Where busbars pass from one tray to the next, the joint must be fenced off at both sides and behind. The fence hangs from the upper shelf. Datum: shelf's underside, x from its middle, y from the cabinet's face to the rear.

- Live metal lies within x ±80, y 74 to 122. Keep at least 8 mm from it.
- The shelf has a bar opening out to x ±93 and air slots from x ±123. Both must stay free.
- The shelf's front apron ends at y = 48 and is 23 mm deep. A shroud in front covers the joint from there.
- Gear on the tray below reaches to 26 mm under the shelf and slides out forwards.
- No finger may pass.
- One of the five holds a cable tie for three small wires behind the joint, near x −84.
- Earthed through its fixing. 1,000 a year.

The fence needs three sides and somewhere to fix it, so I fold a U from 2 mm galvanised sheet, laser-cut. Spot-welded to the shelf, it is earthed without a wire or a screw.

Its side walls stand at x ±95 to ±97, 15 mm from the copper and just outside the bar opening. The rear wall is at y 166 to 168. The sides run forward to y = 52, 4 mm short of the apron.

Height is the tight direction. I make it 23 mm deep, level with the apron, so 3 mm stays free over whatever slides out below. The U's walls begin 4 mm under the shelf, a gap too narrow for a finger.

Two feet turn outwards at the top, from y 78 to 146. They end at x ±117, which fits between the bar opening and the air slots. A 5.5 mm hole in the rear wall takes the tie, and all five shields have it, so they stay alike.

The part in FreeCAD (millimetres):

```python
"""Joint shield."""

import math

import FreeCAD as App
import Part
from FreeCAD import Vector

FRAME = 2
TIE_HOLE = 5.5
TRAY_APRON = 23
GEAR_Y = 168
SHROUD_LIP_Y = 52
SHIELD_HALF, SHIELD_FOOT, SHIELD_FOOT_YS, SHIELD_TIE = 97, 20, (78, 146), (-84, -13.5)


def section(*corners):
    """The face within square corners, each given as (point, radius)."""
    bends = []
    for i, (p, r) in enumerate(corners):
        a = (corners[i - 1][0] - p).normalize()
        b = (corners[(i + 1) % len(corners)][0] - p).normalize()
        bends.append((p + a * r, p + (a + b) * (r * (1 - math.sqrt(0.5))), p + b * r))
    edges = []
    for i, (p, r) in enumerate(corners):
        start, middle, end = bends[i]
        if r:
            edges.append(Part.Arc(start, middle, end).toShape())
        edges.append(Part.LineSegment(end, bends[(i + 1) % len(bends)][0]).toShape())
    return Part.Face(Part.Wire(edges))


x, bend = SHIELD_HALF, 2 * FRAME

# Shield, folded round three sides
inner = x - FRAME
shield = section(
    (Vector(x, SHROUD_LIP_Y, -TRAY_APRON), 0),
    (Vector(x, GEAR_Y, -TRAY_APRON), bend),
    (Vector(-x, GEAR_Y, -TRAY_APRON), bend),
    (Vector(-x, SHROUD_LIP_Y, -TRAY_APRON), 0),
    (Vector(-inner, SHROUD_LIP_Y, -TRAY_APRON), 0),
    (Vector(-inner, GEAR_Y - FRAME, -TRAY_APRON), FRAME),
    (Vector(inner, GEAR_Y - FRAME, -TRAY_APRON), FRAME),
    (Vector(inner, SHROUD_LIP_Y, -TRAY_APRON), 0),
).extrude(Vector(0, 0, TRAY_APRON - bend))

# Feet, folded outwards at the top
y0, y1 = SHIELD_FOOT_YS
foot = section(
    (Vector(x + SHIELD_FOOT, y0, 0), 0),
    (Vector(inner, y0, 0), bend),
    (Vector(inner, y0, -TRAY_APRON), 0),
    (Vector(x, y0, -TRAY_APRON), 0),
    (Vector(x, y0, -FRAME), FRAME),
    (Vector(x + SHIELD_FOOT, y0, -FRAME), 0),
).extrude(Vector(0, y1 - y0, 0))
other_foot = foot.mirror(Vector(0, 0, 0), Vector(1, 0, 0))

# Tie hole through the back
tie_x, tie_z = SHIELD_TIE
hole = Part.makeCylinder(TIE_HOLE / 2, FRAME, Vector(tie_x, GEAR_Y - FRAME, tie_z), Vector(0, 1, 0))

result = shield.multiFuse([foot, other_foot]).cut(hole).removeSplitter()
Part.show(result)
```
